The cap closes the top of an outrunner motor's bell and joins shaft, steel ring and propeller. Heights count from the underside of the motor's base.

- Shaft: a 2.02 mm collar from 6 to 8.4 mm, to be gripped by the cap.
- Steel ring: 13 mm outside, 12.2 mm bore, top face at 6.7 mm. The cap must hold it by friction.
- Magnets: twelve arcs of 24 degrees glued inside the ring, from radius 5.4 to 6.08 mm, with their tops at 5.65 mm. They need even spacing without a jig.
- Propeller: a hub foot 3.8 mm across stands on the cap at 8.4 mm.
- Fixed parts below: windings up to 6.2 mm, bearing tube up to 6 mm.

It turns at up to 16,000 rpm with 5.5 mN m, and must let the windings' heat out. Used in damp air; 8,000 a year.

Low turning mass and true running point to aluminium: 6061-T6, turned so that bore and spigot are concentric, then milled and anodised.

The collar's bore is 2 mm, 0.02 mm tight, and 1.9 mm long. The spigot is 12.24 mm, 0.04 mm over the ring's bore, and a 13 mm rim stops on the ring's top face. Inside, the cap is recessed to 6.5 mm, which leaves 0.3 mm over the windings.

The spigot reaches 0.5 mm past the magnets' tops and ends there in a comb. Its twelve pockets of 24.5 degrees set the magnets at 30 degree steps.

Six vents of 2.7 mm let air through, with 1.4 mm of web between them. Each runs out through the rim as a scallop above 7 mm, so the air can also leave sideways under the propeller. The middle rises to a boss 3.8 mm across, the size of the hub's foot.

The part in FreeCAD (millimetres):

```python
"""Bell cap. The spigot ends in a comb whose pockets space the magnets. Each vent runs out through the rim as a scallop."""

import math
import FreeCAD as App
import Part
from FreeCAD import Vector

MOTOR_D = 13
RING_Z, RING_HEIGHT, RING_BORE = 2, 4.7, 12.2
RING_TOP = RING_Z + RING_HEIGHT
MAGNETS = 12
MAGNET_ARC = 24
COMB, POCKET_ARC = 0.5, MAGNET_ARC + 0.5
SPIGOT, RECESS_D, RECESS_Z = 1.05, 11.2, 6.5
CAP_Z = RING_TOP - SPIGOT
CAP_TOP = 8.4
CAP_CROWN = [(MOTOR_D / 2, 7.4), (6.1, 7.7), (2.1, 7.9), (1.9, CAP_TOP)]
CAP_VENTS, CAP_VENT_D, CAP_VENT_AT, SCALLOP_Z = 6, 2.7, 4.1, 7
SPIGOT_PRESS = 0.04
COLLAR_D = 2
LEAD_IN = 0.1


def turned(point, angle):
    """A point turned about the upright axis."""
    c, s = math.cos(math.radians(angle)), math.sin(math.radians(angle))
    return (point[0] * c - point[1] * s, point[0] * s + point[1] * c, *point[2:])


def magnet_pocket(z):
    """The corners of one pocket of the comb, which lies along +x."""
    outer, inner = MOTOR_D / 2 + 1, RECESS_D / 2 - 1
    return [Vector(*turned((r, 0, z), side * POCKET_ARC / 2)) for r, side in ((outer, 1), (inner, 1), (inner, -1), (outer, -1))]


def face(points):
    """A flat face with the given corners."""
    return Part.Face(Part.makePolygon(points + points[:1]))


def around(shape, count):
    """Copies of a shape, evenly spaced about the upright axis."""
    return [shape.rotated(Vector(0, 0, 0), Vector(0, 0, 1), i * 360 / count) for i in range(count)]


spigot, tips = (RING_BORE + SPIGOT_PRESS) / 2, CAP_Z - COMB
profile = [(COLLAR_D / 2, RECESS_Z), (RECESS_D / 2, RECESS_Z), (RECESS_D / 2, tips), (spigot - LEAD_IN, tips), (spigot, tips + LEAD_IN),
           (spigot, RING_TOP), (MOTOR_D / 2, RING_TOP), *CAP_CROWN, (COLLAR_D / 2 + LEAD_IN, CAP_TOP), (COLLAR_D / 2, CAP_TOP - LEAD_IN)]
cap = face([Vector(r, 0, z) for r, z in profile]).revolve(Vector(0, 0, 0), Vector(0, 0, 1), 360)

pocket = face(magnet_pocket(tips)).extrude(Vector(0, 0, COMB))
cap = cap.cut(around(pocket, MAGNETS))

vent = Part.makeCylinder(CAP_VENT_D / 2, CAP_TOP, Vector(CAP_VENT_AT, 0, 0))
cap = cap.cut(around(vent, CAP_VENTS))

scallop = Part.makeBox(MOTOR_D / 2, CAP_VENT_D, CAP_TOP - SCALLOP_Z, Vector(CAP_VENT_AT, -CAP_VENT_D / 2, SCALLOP_Z))
cap = cap.cut(around(scallop, CAP_VENTS))

result = cap.removeSplitter()
Part.show(result)
```
